- Protects a short outside edge of a carrying case, where an end wall meets the floor or the lid's top at 90 degrees.
- Both faces are thin aluminium sheet on plywood. The end wall's raw edge, 6.3 mm wide, shows beside the corner and must be covered against knocks and light showers. The corner itself is square and sharp.
- Measured from the middle of the edge, a steel corner cap has its seats at 62.1 mm on each side. From there the cap reaches back over the edge, to 54 mm at its farthest, with 1.3 mm of space beneath it.
- On a flat surface the caps hold the edge 2 mm clear, so it takes only knocks in handling and in a car boot.
- Hands and clothing brush against it.
- Each case has four such edges: 800 pieces a year. Its other outside edges need 530 m a year of the same protection.

This is a sawn length of extruded aluminium angle, 6063-T6, anodised. Extrusion gives a sharp inside corner that sits down on the square edge of the panels. Folded sheet would have an inside radius and stand off. With the case's other edges, one die serves about 630 m a year.

The wall is 1.3 mm thick, to fill the space under the corner caps. Each leg is 16 mm wide outside. The leg across the raw edge covers its 6.3 mm and laps a further 8.4 mm onto the neighbouring face, which hides the joint.

The outside corner is rounded to 2 mm for hands and clothing, and still leaves 1 mm of metal at its thinnest. A flute 6 mm wide and 0.3 mm deep runs along each leg.

At 124 mm long, the trim fits between the caps' seats with 0.1 mm to spare at each end. Glue holds it to the end wall and the caps trap both ends, so it needs no holes.

CAD program (FreeCAD, mm):

```python
"""Short trim."""

import math

import FreeCAD as App
import Part
from FreeCAD import Vector

CASE_W = 160
SKIN = 1.3
TRIM_LEG, TRIM_R, FLUTE_W, FLUTE_D, TRIM_FLUTE = 16, 2, 6, 0.3, 11.5
CORNER = 18  # rims and trims end this far from a corner


def across_wall(u, v):
    return Vector(0, v, -u)


def trim_section():
    near, far = TRIM_FLUTE - FLUTE_W / 2, TRIM_FLUTE + FLUTE_W / 2
    outline = Part.makePolygon([across_wall(u, v) for u, v in (
        (TRIM_R, 0),
        (near, 0),
        (near, FLUTE_D),
        (far, FLUTE_D),
        (far, 0),
        (TRIM_LEG, 0),
        (TRIM_LEG, SKIN),
        (SKIN, SKIN),
        (SKIN, TRIM_LEG),
        (0, TRIM_LEG),
        (0, far),
        (FLUTE_D, far),
        (FLUTE_D, near),
        (0, near),
        (0, TRIM_R),
    )])
    mid = TRIM_R * (1 - math.sqrt(0.5))
    corner = Part.Arc(across_wall(0, TRIM_R), across_wall(mid, mid), across_wall(TRIM_R, 0))
    return Part.Face(Part.Wire(outline.Edges + [corner.toShape()]))


length = CASE_W - 2 * CORNER

section = trim_section().translated(Vector(-length / 2, 0, 0))
result = section.extrude(Vector(length, 0, 0))
Part.show(result)
```
